- A grab rail along each side of a diver-guided underwater cart. Divers and deck crew hold it with gloves, and it keeps quay walls off a spinning brush disc.
- Datum: the front support's middle, x forward, y outward from the cart's centre line.
- Two flat supports, each 25 mm long in x, at x = 0 and x = −405. Their outer ends stand at y = 421.5, and the rail is welded against them.
- The disc is centred at x = 0, has a radius of 155 mm and reaches y = 419. Its head tilts by 10° fore and aft, which carries the disc up to 76 mm forward or back.
- Nothing may stand beyond y = 500.
- Worst load: half the cart's weight on deck, 700 N, at either end or between the supports.
- Sea water, down to 70 m; no open ends that cut a hand. 20 a year.

A gloved hand wants a round bar, and salt water with welding points to 316. Stock tube, 25 mm across with a 2 mm wall, is sawn to 727 mm, and its cut edges are broken by 0.3 mm, inside and out, before it is welded and painted.

It runs from 172 mm ahead of the front support to 555 mm behind it, so it passes the level disc's front edge by 17 mm. At full tilt that edge reaches x = 229, 57 mm past the rail, but the part of the disc that stands out there keeps within y = 385, over 60 mm inside the rail's outer side. Its outer side lies at y = 446.5, which is 27.5 mm outside the disc.

The front overhang settles the wall. From the support's edge the lever is 159.5 mm, so 700 N gives 112 N m. With a section modulus of 770 mm³ that is 145 MPa, against a yield of about 205. A 1 mm wall would see 257 MPa and bend. The square-cut ends take stock plugs for this tube. In a closed tube they would shut air in: at 70 m the sea would press on them with 7 bar, and pressure that had leaked in could push one out with about 240 N on the way up and bare the tube's end. So a 5 mm hole goes through the top and the underside 25 mm from each end, clear of the plugs, which reach 12 mm in. Air leaves above while water runs in below, and on deck the rail drains. The holes are deburred. With 700 N at the rail's end the lever there is only 25 mm, which gives 23 MPa, or about 70 at a hole's edge.

The part in OpenSCAD (millimetres):

```openscad
// Rail. Its axis is z, with the rear end at z = 0 and the front end up. On the cart, this program's x points up.
//
// RAIL_FROM and RAIL_TO count forward from a point 170 behind the front support's middle.

$fn = 96;

RAIL_D = 25;
RAIL_WALL = 2;
RAIL_FROM = -385;
RAIL_TO = 342;
RAIL_VENT_D = 5;
RAIL_VENT_IN = 25;  // from each end, clear of the plugs

RAIL_LENGTH = RAIL_TO - RAIL_FROM;
eps = 0.01;

module rail() {
    difference() {
        cylinder(d = RAIL_D, h = RAIL_LENGTH);
        translate([0, 0, -eps])
            cylinder(d = RAIL_D - 2 * RAIL_WALL, h = RAIL_LENGTH + 2 * eps);
        for (z = [RAIL_VENT_IN, RAIL_LENGTH - RAIL_VENT_IN])
            translate([0, 0, z])
                rotate([0, 90, 0])
                    cylinder(d = RAIL_VENT_D, h = 2 * RAIL_D, center = true);  // through top and underside, for air and water
    }
}

rail();
```
